The carrier's load deck is painted 3 mm aluminium, and slippery when wet. Give it a replaceable grip surface for boots, boxes and stone, loaded with up to 500 kg.

From the deck's datum, with y to the rear, the flat area runs 344 mm to each side, from y = −362 to +417. M6 screws hold the deck down at x = ±241, y = ±345, and at the centre. Their heads are 10.5 mm across and 3.3 mm high, and must stay reachable with your part in place. The deck is also the lid of the dry bay that holds the electronics. Against its underside, frame members 25 mm wide cross at y = 0 and ±345, and stiffeners 32 mm wide run fore and aft at x = ±168.

Loads pull mostly fore and aft, when the carrier brakes. Keep the surface low, without edges that cut hands or straps. It lives outdoors. 300 a year.

The sheet is 1.9 mm 5052, which suits the aluminium deck and resists weather. It is anodised rather than painted, since paint would soon scrape off a tread.

Grip comes from two sets of cuts made on a router after laser cutting. Shallow flutes, 0.25 mm deep, run fore and aft every 10 mm. V grooves, 0.6 mm deep, run across every 15 mm and resist sliding under braking. At least 1.3 mm of metal is left.

The sheet measures 636 × 705 mm. Its front edge stops short of the two front deck screws, and 26 mm holes clear the other three. It is a full rectangle: a notch of 320 × 334 mm at the rear would take off about half a kilogram, but it would leave bare paint on which a whole boot can stand, and slip when it is wet. Two rivets at x = ±95, y = 289 hold the sheet down there, and the deck's designer is asked to add a 3.3 mm hole for each.

Twelve 3.3 mm holes take sealed blind rivets, which keep rain out of the bay and can be drilled out to change the sheet. The deck is taken off first, so that no chips fall on the electronics. The upper edges are chamfered 0.4 mm for hands and straps.

The part in CadQuery (millimetres):

```python
"""Tread sheet."""

import math
import cadquery as cq


def tan(degrees):
    return math.tan(math.radians(degrees))


THIN = 1.9
SIDES = (1, -1)
MEMBER_Y = 345
DECK_X = 351
DECK_REAR_Y = 417
DECK_SCREW_X = 241
DECK_SCREWS = [(s * DECK_SCREW_X, t * MEMBER_Y) for t in (-1, 1) for s in SIDES] + [(0, 0)]
TREAD_X, TREAD_FRONT_Y, TREAD_REAR_Y, TREAD_R, TREAD_HOLE = 318, -323, 382, 14, 26
FLUTES, FLUTE_PITCH, FLUTE_D, FLUTE_DEPTH = 62, 10, 19.05, 0.25
NICKS, NICK_PITCH, NICK_ANGLE, NICK_DEPTH = 46, 15, 120, 0.6  # the V grooves across, which grip fore and aft
RIVET_HOLE, TREAD_BREAK = 3.3, 0.4
RIVETS = [(s * x, y) for x, y in ((95, -48), (195, -248), (290, -248), (95, 289), (195, 289), (290, 289)) for s in SIDES]

middle_y = (TREAD_FRONT_Y + TREAD_REAR_Y) / 2

outline = (
    cq.Sketch()
    .push([(0, middle_y)])
    .rect(2 * TREAD_X, TREAD_REAR_Y - TREAD_FRONT_Y)
    .reset()
    .vertices("<Y").fillet(TREAD_R / 2)
    .reset()
    .vertices(">Y").fillet(TREAD_R)
    .reset()
)
tread = cq.Workplane("XY").placeSketch(outline).extrude(THIN)
for places, hole in ((DECK_SCREWS[2:], TREAD_HOLE), (RIVETS, RIVET_HOLE)):
    tread = tread.cut(cq.Workplane("XY").pushPoints(places).circle(hole / 2).extrude(THIN, both=False))
tread = (
    tread.faces(">Z").edges()
    .filter(lambda e: e.geomType() != "CIRCLE" or e.radius() > RIVET_HOLE)
    .chamfer(TREAD_BREAK)  # all but the rivets' holes
)

# the flutes side by side, meeting in ridges above the sheet
flute_z = THIN - FLUTE_DEPTH
ridge_z = flute_z + FLUTE_D / 2 - math.sqrt((FLUTE_D / 2) ** 2 - (FLUTE_PITCH / 2) ** 2)
end_x = FLUTES * FLUTE_PITCH / 2
flutes = cq.Workplane("XZ", origin=(0, DECK_REAR_Y, 0)).moveTo(-end_x, ridge_z)
for i in range(FLUTES):
    x = -end_x + (i + 0.5) * FLUTE_PITCH
    flutes = flutes.threePointArc((x, flute_z), (x + FLUTE_PITCH / 2, ridge_z))
flutes = (
    flutes.lineTo(end_x, flute_z + FLUTE_D / 2)
    .lineTo(-end_x, flute_z + FLUTE_D / 2)
    .close()
    .extrude(2 * DECK_REAR_Y)
)

nicks = cq.Workplane("YZ", origin=(-DECK_X, 0, 0))
for i in range(NICKS):
    y, z = middle_y + (i - (NICKS - 1) / 2) * NICK_PITCH, THIN - NICK_DEPTH
    nicks = nicks.polyline([(y, z), (y + tan(NICK_ANGLE / 2), z + 1), (y - tan(NICK_ANGLE / 2), z + 1)]).close()
nicks = nicks.extrude(2 * DECK_X)

result = tread.cut(flutes).cut(nicks)
```
